A drone's wing carries a rotor boom, and this rib holds the boom's outer side; each wing has one, so 200 a year. The wing there has a 326 mm chord and is 48 thick inside its skins. Measure aft from the leading edge and up from the boom's axis, which lies 26 mm from the rib's face. A saddle between boom and rib bears on the face from 37 to 192, 28 high, and is bonded and held by four 2.9 mm screws at 48 and 136, 10 above and below the axis. A 4 mm dowel at 48, 0.84 below the axis, sets the boom's rotation. Cables pass through a 22 mm hole at 167. Spar strips 20 × 2 run past at 112 under both skins, and a 3 mm spar web ends here with a 20 mm high tab. The rotors bring up to 155 N of lift and 50 N m of pitching moment.

The 50 N m moment governs. Over the saddle's 155 × 28 bonded face, less the cable hole and the smaller holes in it, it gives about 0.55 MPa of shear at the rear end, which plywood and epoxy take easily, and the four screws hold the saddle while the bond cures.

I laser-cut the rib from 6 mm birch plywood. The thickness gives the dowel a longer seat, and the dowel hole, 4.1 mm, decides how the rotors lean. The laser places it in the same cut as the outline, so the angle needs no jig.

The outline follows the skins' inside with a 0.1 mm bond line and stops short of both edges. Notches at top and bottom let the spar strips run through unbroken. The web's slot is 1.3 mm wider than its tab, which lies against the front; filled epoxy takes up the rest. I cut no lightening holes beyond the cable hole, since this rib feeds the rotors' loads into the wing.

The model, in build123d:

```python
"""Outboard boom rib. The plate lies in XY, its middle at Z = 0: X runs aft with the leading edge at -2.4, Y up with the boom's axis at 335.
The names x, y and z below are the aircraft's: out along the wing, aft and up."""

import math
from functools import cache
from build123d import *

GLUE, SEAM, PLAY = 0.1, 0.05, 0.15  # bond line on shells; half the gap between two halves; room a side in slots and sleeves
PLY = 3
THICK_PLY = 4
HARD_PLY = 6
WING = [(188, -31, 346, 324.5, 306, 0.156, 0.035), (1595, 53, 281, 339, 339, 0.128, 0.035), (1660, 57, 283, 344, 342, 0.123, 0.033),
        (1715, 76, 292, 351, 350, 0.118, 0.03), (1755, 116, 304, 359, 359, 0.114, 0.026), (1785, 205, 316, 368, 368, 0.112, 0.022),
        (1800, 290, 322, 374, 374, 0.14, 0.02)]
ROOT_X = WING[0][0]
SPAR_Y, CAP, REAR_WEB_Y = 110, (20, 2), 233.5
RIB_X = {"root": ROOT_X + HARD_PLY / 2, "inner": 400, "inboard boom": 609, "outboard boom": 667, "aileron": 806.5, "servo": 1075, "outer": 1340, "tip": 1595.5}
SPAR_START, SPAR_END = ROOT_X + HARD_PLY, RIB_X["tip"] - PLY / 2
JOINERS = {"main": (86, 336, 35, 31, 609), "rear": (221, 324, 16, 14, 232)}  # y, z, diameter, bore, reach
SLEEVE_WALL = 1
REAR_SEAT = (17.4, 16.2)
REAR_SEAT_WALL = 1.4
WEB_TAB = 20
NOSE_LAP = 0.16
STRINGER = (1, 4)
INNER_STRINGERS = [(24, 30), (62, 64), (157, 157), (194, 194), (272, 266), (309, 296)]  # y at both ends of the bay
OUTER_STRINGERS = [(56, 78), *INNER_STRINGERS[2:4]]
ROOT_PLUG = (40, 18)
ROOT_PLUG_Y = 187
ROOT_PLUG_Z = 328
AILERON_Y = 248
AILERON_START = 811
AILERON_END = 1591
AILERON_HORN_X = 985
AILERON_SERVO_Y, SERVO_WINDOW, SERVO_LEDGE = 170, (52, 60), 7
KEEPER = 5
LATCH_SIDE_XS = (-16, -30)
WING_LATCH_Y = 155
WING_LATCH_Z = 343
TONGUE = (12, 4)
BOOM_Z = 335
BOOM_D = 40
BOOM_BORE = 37
ROTOR_CANT = 2.5
BOOM_WINDOW_Y, BOOM_WINDOW_D = 165, 22
SADDLE_SCREWS = [(y, z) for y in (46, 134) for z in (-10, 10)]
BOOM_DOWEL, BOOM_DOWEL_Y = (4, 16), 46  # through each boom rib into the boom's wall: sets the rotors' cant
SERVO_UP = 10
SERVO_DOWN = 26.7
ARM_LIFT = 3
ARM_THICK = 3
BALL_WIDTH = 6
CUT = Mode.SUBTRACT
Y = Vector(0, 1, 0)
Z = Vector(0, 0, 1)


def window(u0, u1, v0, v1, radius=0):
    """A cut-out in the open sketch."""
    with Locations(((u0 + u1) / 2, (v0 + v1) / 2)):
        if radius:
            RectangleRounded(abs(u1 - u0), abs(v1 - v0), radius, mode=CUT)
        else:
            Rectangle(abs(u1 - u0), abs(v1 - v0), mode=CUT)


def slots(places, width, height):
    with Locations(*places):
        Rectangle(width + 2 * PLAY, height + 2 * PLAY, mode=CUT)


def holes(places, d):
    with Locations(*places):
        Circle(d / 2, mode=CUT)


def curve(points):
    return Edge.make_spline([Vector(p) for p in points], parameters=[k / (len(points) - 1) for k in range(len(points))])


def closed(*runs):
    """A wire of splines, joined end to start by straight lines."""
    runs, edges = [[Vector(p) for p in run] for run in runs], []
    for run, following in zip(runs, [*runs[1:], runs[0]]):
        edges += [curve(run)] if len(run) > 1 else []
        edges += [Edge.make_line(run[-1], following[0])] if (run[-1] - following[0]).length > 1e-6 else []
    return Wire(edges)


def flat_face(*runs):
    face = Face(closed(*runs))
    return face if face.normal_at().Z > 0 else -face


def plate(sketch, thick=PLY):
    with BuildPart() as part:
        extrude(sketch.sketch, amount=thick / 2, both=True)
    return part.part


def through(rows, x):
    """The row at x, on smooth curves that never overshoot the given rows."""
    steps = [b[0] - a[0] for a, b in zip(rows, rows[1:])]
    rates = [[(v - u) / h for u, v in zip(a, b)] for a, b, h in zip(rows, rows[1:], steps)]
    k = max([0] + [i for i in range(len(steps)) if rows[i][0] <= x])

    def slope(i):
        if i in (0, len(steps)) or (i == 1 and rows is WING):  # the wing is straight out to its tip curve
            return rates[max(i - 1, 0)]
        return [2 * p * q / (p + q) if p * q > 0 else 0 for p, q in zip(rates[i - 1], rates[i])]

    t, h = (x - rows[k][0]) / steps[k], steps[k]
    return [(1 + 2 * t) * (1 - t) ** 2 * a + t * (1 - t) ** 2 * h * p + t * t * (3 - 2 * t) * b + t * t * (t - 1) * h * q
            for a, b, p, q in zip(rows[k], rows[k + 1], slope(k), slope(k + 1))]


def spread(a, b, count):
    return [a + (b - a) * k / (count - 1) for k in range(count)]


def grid(width, length, x=0, y=0):
    return [(x + i * width / 2, y + j * length / 2) for i in (1, -1) for j in (1, -1)]


def at(origin, z=Z, x=None):
    return Plane(origin, x_dir=x, z_dir=z).location


def naca(s):
    """Half the thickness of a four-digit section one thick, at s squared of the chord."""
    return 5 * (0.2969 * s - 0.126 * s ** 2 - 0.3516 * s ** 4 + 0.2843 * s ** 6 - 0.1036 * s ** 8)


def wing_point(x, s, side, grow=0):
    """On the upper (side 1) or lower (-1) skin's inner face; grow moves it outward."""
    _, le, te, z_le, z_te, thick, camber = through(WING, x)
    sweep = math.hypot(1, through(WING, x + 0.5)[1] - through(WING, x - 0.5)[1])
    u, chord = s * s, te - le
    return Vector(x, le + chord * u - grow * min(sweep, 4) * (1 - s) ** 4,
                  z_le + (z_te - z_le) * u + chord * (4 * camber * u * (1 - u) + side * thick * naca(s)) + side * (SEAM + grow))


def wing_z(x, y, side, grow=0):
    _, le, te, *_ = through(WING, x)
    return wing_point(x, math.sqrt(min(max((y - le) / (te - le), 0), 1)), side, grow).Z


def aileron_axis(x):
    ends = [Vector(e, AILERON_Y, (wing_z(e, AILERON_Y, 1) + wing_z(e, AILERON_Y, -1)) / 2) for e in (AILERON_START, AILERON_END)]
    return ends[0] + (ends[1] - ends[0]) * ((x - AILERON_START) / (AILERON_END - AILERON_START))


def cap_z(x, side):
    """The middle of a straight spar cap that just clears its skin."""
    a, b = (wing_z(e, SPAR_Y, side) for e in (SPAR_START, SPAR_END))
    line = lambda u: a + (b - a) * (u - SPAR_START) / (SPAR_END - SPAR_START)
    room = min(side * (wing_z(u, SPAR_Y + v, side) - line(u)) for u in spread(SPAR_START, SPAR_END, 7) for v in (-CAP[0] / 2, CAP[0] / 2))
    return line(x) + side * (room - GLUE / 2 - CAP[1] / 2)


AILERON_WAY = (aileron_axis(AILERON_END) - aileron_axis(AILERON_START)).normalized()
BALL_LIFT = ARM_LIFT + ARM_THICK + BALL_WIDTH / 2
SERVO_BAY_X = SERVO_DOWN + 3 - SERVO_WINDOW[0] / 2  # the bay's middle, from the servo's ears
_ears = AILERON_HORN_X + BALL_LIFT + SERVO_UP
_corners = [Vector(u, v, wing_z(_ears + SERVO_BAY_X + u, AILERON_SERVO_Y + v, -1)) for u, v in grid(*(w + 4 * SERVO_LEDGE for w in SERVO_WINDOW))]
_normal = AILERON_WAY.cross(_corners[0] - _corners[1]).normalized()
SERVO_BAY = at((_ears + SERVO_BAY_X, AILERON_SERVO_Y, max(p.dot(_normal) for p in _corners) / _normal.Z + GLUE / 2), _normal, AILERON_WAY)
TONGUE_Y = WING_LATCH_Y + KEEPER + TONGUE[1] / 2
WING_LATCH_SCREWS = [(WING_LATCH_Y + x, WING_LATCH_Z) for x in LATCH_SIDE_XS]
CANT = Vector(math.sin(math.radians(ROTOR_CANT)), 0, math.cos(math.radians(ROTOR_CANT)))
INBOARD = CANT.cross(Y)
BOOM_DOWEL_ZS = {name: BOOM_Z + way * (BOOM_D + BOOM_BORE) / 4 * INBOARD.Z for name, way in (("inboard boom", 1), ("outboard boom", -1))}


def rib_outline(x, inset, first, last):
    """The wing's inner section (y, z) between two shares of the chord's square root."""
    runs = [[tuple(wing_point(x, s, side, -inset))[1:] for s in spread(first, last, 13)] for side in (1, -1)]
    return flat_face(runs[0], runs[1][::-1])


def middle_z(x, y):
    return (wing_z(x, y, 1) + wing_z(x, y, -1)) / 2


INNER_BAY, OUTER_BAY = (SPAR_START, RIB_X["inboard boom"] - HARD_PLY / 2), (RIB_X["outboard boom"] + HARD_PLY / 2, SPAR_END)
SERVO_REACH = SERVO_WINDOW[0] / 2 + 2 * SERVO_LEDGE + 3
STRINGERS = {"inner": (INNER_BAY, [(ys, side) for side in (-1, 1) for ys in INNER_STRINGERS]),
             "outer": (OUTER_BAY, [(OUTER_STRINGERS[0], -1), *((ys, 1) for ys in OUTER_STRINGERS)]),
             "short": ((OUTER_BAY[0], round(SERVO_BAY.position.X - SERVO_REACH)), [(ys, -1) for ys in OUTER_STRINGERS[1:]]),
             "tip": ((round(SERVO_BAY.position.X + SERVO_REACH), OUTER_BAY[1]), [(ys, -1) for ys in OUTER_STRINGERS[1:]])}


@cache
def stringer_line(span, ys, side):
    """The ends of the axis of a straight stringer that just clears its skin."""
    a, b = (Vector(x, y, wing_z(x, y, side)) for x, y in zip(span, ys))
    room = min(side * (wing_z(p.X, p.Y + v, side) - p.Z) for p in spread(a, b, 7) for v in (-STRINGER[0] / 2, STRINGER[0] / 2))
    return [p + Z * side * (room - GLUE / 2 - STRINGER[1] / 2) for p in (a, b)]


def stringer_notches(x):
    for span, lines in STRINGERS.values():
        for ys, side in lines if span[0] < x < span[1] else []:
            a, b = stringer_line(span, ys, side)
            p = a + (b - a) * ((x - a.X) / (b.X - a.X))
            window(p.Y - STRINGER[0] / 2 - 0.2, p.Y + STRINGER[0] / 2 + 0.2, p.Z - side * (STRINGER[1] / 2 + GLUE), p.Z + side * 10)


def spar_middle(x):
    return (cap_z(x, 1) + cap_z(x, -1)) / 2


name = "outboard boom"

x, ply = RIB_X[name], HARD_PLY if name == "root" or "boom" in name else PLY
_, le, te, *_ = through(WING, x)
short = name in ("servo", "outer")
last = math.sqrt((REAR_WEB_Y - THICK_PLY / 2 - 0.1 - le) / (te - le)) if short else 0.965
with BuildSketch() as sheet:
    add(rib_outline(x + ply / 2, GLUE, 0.1 if ply == HARD_PLY or name == "tip" else NOSE_LAP + 0.01, last))
    stringer_notches(x)
    if name not in ("root", "tip"):
        for side in (1, -1):
            window(SPAR_Y - CAP[0] / 2 - PLAY, SPAR_Y + CAP[0] / 2 + PLAY, cap_z(x, side) - side * (CAP[1] / 2 + PLAY), cap_z(x, side) + side * 10)
    crossings = {"inner": 2, "aileron": 2, "servo": 1, "outer": 1}.get(name, 0)
    for y, thick in ((SPAR_Y, PLY), (REAR_WEB_Y, THICK_PLY))[:crossings]:
        window(y - thick / 2 - PLAY, y + thick / 2 + PLAY, 280, middle_z(x, y))
    y, z, d, _, reach = JOINERS["main"]
    if x < reach + PLY:
        holes([(y, z)], d + 2 * (SLEEVE_WALL + PLAY))
    if ply == HARD_PLY:
        slots([(SPAR_Y + 0.5, spar_middle(x))], PLY + 1, WEB_TAB)  # the web's tab lies against its front; filled epoxy takes up the rest
    if name == "root":
        with Locations(JOINERS["rear"][:2]):
            SlotOverall(*(size + 2 * (REAR_SEAT_WALL + PLAY) for size in REAR_SEAT), mode=CUT)
        slots([(ROOT_PLUG_Y, ROOT_PLUG_Z)], *ROOT_PLUG)
        slots([(TONGUE_Y, WING_LATCH_Z)], TONGUE[1] + 1, TONGUE[0] + 1)
        holes(WING_LATCH_SCREWS, 3.4)
    elif "boom" in name:
        holes([(BOOM_WINDOW_Y, BOOM_Z)], BOOM_WINDOW_D)
        holes([(y, BOOM_Z + z) for y, z in SADDLE_SCREWS], 3.2)
        holes([(BOOM_DOWEL_Y, BOOM_DOWEL_ZS[name])], BOOM_DOWEL[0] + GLUE)
    elif name != "tip":
        depth = wing_z(x, 195, 1) - wing_z(x, 195, -1) - 16
        with Locations((160, middle_z(x, 180))):
            SlotOverall(60, depth, mode=CUT)

result = plate(sheet, ply)
```
